Hangs a hand grip from a swinging bracket on a surgical arm. Heights run down from the bracket's top edge.
- Bracket: flat face 54 wide and 21 high, with M5 threads 12 deep at height 10.5, 16 either side of the middle.
- Grip: 40 across and 96 long, with a 10.5 bore. Its top is at 110.8 and its axis 8 in front of the bracket's face. A 4 mm dowel stands 6 out of it, 9.5 to the side.
- Below the grip an arm with an M6 thread 20 deep has to be drawn up against it.
- A knurled M4 x 10 screw sits in one edge at height 65.
- A drum turns just above the top edge; nothing may rise past it.

Grip and source weigh some 3 kg and are steered by hand. Wiped with disinfectant. 60 a year.

One long screw can hold plate, grip and lower arm together, but from the top edge it would have to be 225 long. So the plate has a 10.5 hole 95 deep from above, and a stock M6 x 130 sits at its bottom with 15.8 of metal under the head. It reaches 18 into the arm.

That hole sets the thickness: 16 leaves 2.75 on each side of it, and puts the grip's axis 8 from the bracket. The plate is milled from 6061.

At the top it is 54 wide like the bracket, and two countersunk M5 screws hold it flush. Near the bottom it narrows to 28, inside the grip's 40, so the hand meets no corner there. A 4.02 hole 7 deep slips over the dowel and keeps the grip from turning. The M4 thread in the edge stops well short of the long hole.

Left open at the top edge, the long hole would be a pit 89 deep over the screw's 6 mm head. It could hold nearly 8 ml of disinfectant and dirt, and no cloth reaches into it. So a silicone plug 11 across and 10 long closes it, pushed in until it is flush with the top edge, where the drum passes clear of it. To reach the M6, a wood screw turned into the plug pulls it out, and a new plug goes in afterwards.

CAD program (OpenSCAD, mm):

```openscad
// Grip plate. y points up along the grip's axis, and the bracket's top edge lies at y = -105.2; the face at z = -8 lies on the bracket.

$fn = 96;

PITCH_M4 = 0.7;
CORE_M4 = 3.3;
CLEAR_M5 = 5.5;
CLEAR_M6 = 6.6;
SPOT_M6 = 10.5;
PIN_SLIP_4 = 4.02;
END_Z = -104;
BRACKET_R = 27;
BRACKET_T = 21;
WEAR_DISC_T = 1;
GRIP_T = 16;
GRIP_Y = -216;
GRIP_NECK = 28;
GRIP_DOWEL = 9.5;

BRACKET_TOP = END_Z - WEAR_DISC_T - 0.2;
BRACKET_SCREWS = [for (s = [1, -1]) [s * 16, BRACKET_TOP - BRACKET_T / 2]];
GRIP_SINK = 95;
GRIP_KNOB = [-BRACKET_R, -170, 0];

half = BRACKET_R;
neck = GRIP_NECK / 2;
eps = 0.01;

function unit(v) = v / norm(v);

// Points of the arc that rounds corner p between its neighbours a and b.
function arc(a, p, b, r) =
    let (
        u = unit(a - p),
        v = unit(b - p),
        angle = acos(u * v),
        centre = p + unit(u + v) * r / sin(angle / 2),
        start = p + u * r / tan(angle / 2) - centre,
        from = atan2(start[1], start[0]),
        sweep = sign(v[0] * u[1] - v[1] * u[0]) * (180 - angle),
        steps = ceil($fn * abs(sweep) / 360)
    )
    [for (i = [0:steps]) centre + r * [cos(from + sweep * i / steps), sin(from + sweep * i / steps)]];

// A polygon of [x, y] or [x, y, corner radius].
module rounded(corners) {
    n = len(corners);
    points = [for (c = corners) [c[0], c[1]]];
    polygon([
        for (i = [0:n - 1])
            each len(corners[i]) > 2
                ? arc(points[(i + n - 1) % n], points[i], points[(i + 1) % n], corners[i][2])
                : [points[i]]
    ]);
}

// Holes go down along -z from a face at z = 0.
module hole(d, depth) {
    translate([0, 0, -depth])
        cylinder(h = depth + eps, d = d);
}

module tapped(d, core, pitch, depth) {
    hole(d, depth);
    hole(core, depth + 2 * pitch);
}

// For ISO 10642.
module countersunk(d, clear, depth) {
    sink = 1.12 * d - clear / 2;
    hole(clear, depth);
    translate([0, 0, -sink])
        cylinder(h = sink + eps, r1 = clear / 2, r2 = 1.12 * d + eps);
}

difference() {
    translate([0, 0, -GRIP_T / 2])
        linear_extrude(GRIP_T)
            rounded([
                [half, BRACKET_TOP], [-half, BRACKET_TOP],
                [-half, -186, 8], [-neck, -203, 8],
                [-neck, GRIP_Y], [neck, GRIP_Y],
                [neck, -203, 8], [half, -186, 8]
            ]);

    for (p = BRACKET_SCREWS)
        translate([p[0], p[1], GRIP_T / 2])
            countersunk(5, CLEAR_M5, GRIP_T + eps);

    // a silicone plug 11 x 10 closes it, flush with the top edge
    translate([0, BRACKET_TOP, 0])
        rotate([-90, 0, 0])
            hole(SPOT_M6, GRIP_SINK);

    translate([0, GRIP_Y, 0])
        rotate([90, 0, 0])
            hole(CLEAR_M6, BRACKET_TOP - GRIP_Y - GRIP_SINK + eps);

    translate([GRIP_DOWEL, GRIP_Y, 0])
        rotate([90, 0, 0])
            hole(PIN_SLIP_4, 7);

    translate(GRIP_KNOB)
        rotate([0, -90, 0])
            tapped(4, CORE_M4, PITCH_M4, 12);
}
```
